Each side of a robot's book compartment needs a wall between the books' bin and the frame. It must serve for left and right; 500 a year. Datum: floor under mid-length; y rearward, z up.
- Two posts, 40 wide at y ±152, z 249 to 1,002. The wall lies on their inner faces. Screws pass through it into both: M5 at z 560 (bin slide, up to 550 N a screw), M4 at 324, 750, 772, 805 and 950.
- Back wall: inner face at y 216, with a bend there; it laps outside this wall, with M4 screws at y 198, z 350, 650 and 950.
- Flap journal, 7.75 diameter, turns at (−197, 986).
- A switch lead with its 12 mm grommet passes at (−197, 797).
- Outer panel: four studs, heads 14, necks 8 with 1.9 under the head, resting at y ±90, z 400 and 900. It is lowered 14 into place, rests on the roof plate and may grow 1.1 downward. Its inside face crosses in front of this wall at y −220.9.
- Roof plate: underside z 1,002.
- Compartment's floor: underside z 310. Leads pass under this wall, up to z 280.

The slide's load goes through the screws into the posts, so this wall only has to close the compartment and hold the flap, the back wall and the outer panel. Painted 5052 sheet of 1.52 mm does that, and slips under the stud heads with 0.3 to spare. All features are holes, so it is laser-cut and needs no bends. Flat, it fits either side.

The sheet is 432 × 701 mm. It ends at y 212, 4 short of the back wall, to clear that wall's bend, and at z 1,001, just under the roof.

Each stud gets a keyhole: a 16 mm hole 14 above its resting place and a slot 8.5 wide below. The slot runs 2 mm past the stud, so the outer panel can grow in the warm without lifting off its seat.

The flap's journal turns in a plain 8 mm hole with 0.25 of play, less the paint.

The model, in CadQuery:

```python
"""Liner side. x is the robot's y, and y its height."""

import cadquery as cq

SIDES = (1, -1)  # toward the robot's rear (+x here), then its front
CLEAR = {3: 3.4, 4: 4.5, 5: 5.5, 6: 6.6}  # ISO 273, medium
GAUGE_16 = 1.52
POST_Y = 152
LINER_FRONT = -220
LINER_REAR = 216
LINER_Z = 300
LINER_TOP = 1001
FLOOR_SCREW_Z, RAIL_SCREWS, CHEEK_SCREWS, BACK_SCREW_Y, BACK_SCREWS = 324, (750, 772), (805, 950), 198, (350, 650, 950)
SIDE_BOSSES = [(s * 90, z) for z in (400, 900) for s in SIDES]
KEYHOLE_D = 16
KEYHOLE_W = 8.5
KEYHOLE_DROP = 14
SLIDE_Z = 560
LOCK_Z = 797
LOCK_PASS = (-197, LOCK_Z)
LOCK_PASS_D = 12
FLAP_Y = -197
FLAP_Z = 986
JOURNAL_D = 8


def moved(places, by):
    return [(x + by[0], y + by[1]) for x, y in places]


POST_TAPS = [(4, FLOOR_SCREW_Z), (5, SLIDE_Z), *[(4, z) for z in RAIL_SCREWS + CHEEK_SCREWS]]

liner = (
    cq.Workplane("XY")
    .box(LINER_REAR - 4 - LINER_FRONT, LINER_TOP - LINER_Z, GAUGE_16, centered=False)
    .translate((LINER_FRONT, LINER_Z, 0))
    .edges("|Z")
    .fillet(3)
)
for m, z in POST_TAPS:
    liner = liner.pushPoints([(s * POST_Y, z) for s in SIDES]).circle(CLEAR[m] / 2).cutBlind(GAUGE_16)

liner = (
    liner.pushPoints([(BACK_SCREW_Y, z) for z in BACK_SCREWS])
    .circle(CLEAR[4] / 2)
    .cutBlind(GAUGE_16)
    .pushPoints([LOCK_PASS])
    .circle(LOCK_PASS_D / 2)
    .cutBlind(GAUGE_16)
    .pushPoints([(FLAP_Y, FLAP_Z)])
    .circle(JOURNAL_D / 2)
    .cutBlind(GAUGE_16)
    .pushPoints(moved(SIDE_BOSSES, (0, KEYHOLE_DROP)))
    .circle(KEYHOLE_D / 2)
    .cutBlind(GAUGE_16)
    .pushPoints(moved(SIDE_BOSSES, (0, KEYHOLE_DROP / 2)))
    .slot2D(KEYHOLE_DROP + 4 + KEYHOLE_W, KEYHOLE_W, 90)  # with room for the shell to grow in the warm
    .cutBlind(GAUGE_16)
)

result = liner
```
